The barrel carries the ceramic ferrule of a fibre plug and slides on a spring, so that two ferrules meet under steady force. Sizes in mm, x back from its front end.

- Ferrule: 1.249 across, 6.5 long; 4.95 must stand out in front. No looseness.
- Housing seat: cone, 2.19 across at x 0.25, opening 30 degrees a side into a hexagon 3.1 across flats. The barrel needs 0.15 float once off the cone and may turn 15 degrees each way at most.
- Spring: 2.6 outside, 1.9 inside, pushing forward at x 2.05 with up to 6.6 N.
- Rear stop: a face at x 3.25 with a 2.75 bore. The spring's far seat is at x 7.05, with a 1.65 opening.
- From behind: a fibre in its 0.9 buffer, to be glued in, and a guide tube with a 0.05 wall that grips the last 2.0 of the barrel.

800,000 a year.

Cone, hexagon and tail suit cold heading from wire, which wastes little metal at this volume. The material is brass C260, nickel-plated, and only the ferrule's bore needs reaming.

The front cone matches the seat and centres the barrel at rest. It runs into a hexagon 2.8 mm across flats, which leaves 0.15 mm of float and lets the barrel turn about 13 degrees. The hexagon's rear face, at x 2.05, takes the spring and meets the rear stop after 1.2 mm.

The ferrule sits 1.55 mm deep in a 1.24 mm bore, a press fit of 0.009 mm. Behind it a 1.0 mm bore takes the buffer and its glue. Both ends open to 1.4 mm as lead-ins.

The tail is 1.6 mm across. With the guide tube on it, it still clears the inside of the spring. It ends at x 5.0, so fully back it reaches 6.2 and stays 0.85 mm short of the spring's far seat.

The part in CadQuery (millimetres):

```python
"""Barrel."""

import math
import cadquery as cq

FERRULE_L = 6.5
FERRULE_OUT = 4.95
BARREL_L = 5.0
CONE_D, CONE_ANGLE, FLANGE_AF, FLANGE_L = 1.9, 30, 2.8, 2.05
SEAT_D, SEAT_L, TAIL_D, TAIL_BORE = 1.24, FERRULE_L - FERRULE_OUT, 1.6, 1.0
MOUTH_D, MOUTH_L = 1.4, 0.2  # lead-ins at both ends of the barrel, for the ferrule and for the fibre


def revolved(*outline):
    """The solid of an outline of (x, diameter) turned about X."""
    points = [(x, d / 2) for x, d in outline]
    return cq.Workplane("XY").polyline(points).close().revolve(360, (0, 0, 0), (1, 0, 0))


def flange(across_flats, length):
    """A cone that runs into a hexagon: the barrel's flange."""
    grown = CONE_D + 2 * length * math.tan(math.radians(CONE_ANGLE))
    return (
        cq.Workplane("YZ")
        .polygon(6, across_flats / math.cos(math.radians(30)))
        .extrude(length)
        .intersect(revolved((0, 0), (0, CONE_D), (length, grown), (length, 0)))
    )


tail = cq.Workplane("YZ").workplane(offset=FLANGE_L).circle(TAIL_D / 2).extrude(BARREL_L - FLANGE_L)
bore = revolved((0, 0), (0, MOUTH_D), (MOUTH_L, SEAT_D), (SEAT_L, SEAT_D), (SEAT_L, TAIL_BORE),
                (BARREL_L - MOUTH_L, TAIL_BORE), (BARREL_L, MOUTH_D), (BARREL_L, 0))

result = flange(FLANGE_AF, FLANGE_L).union(tail).cut(bore)
```
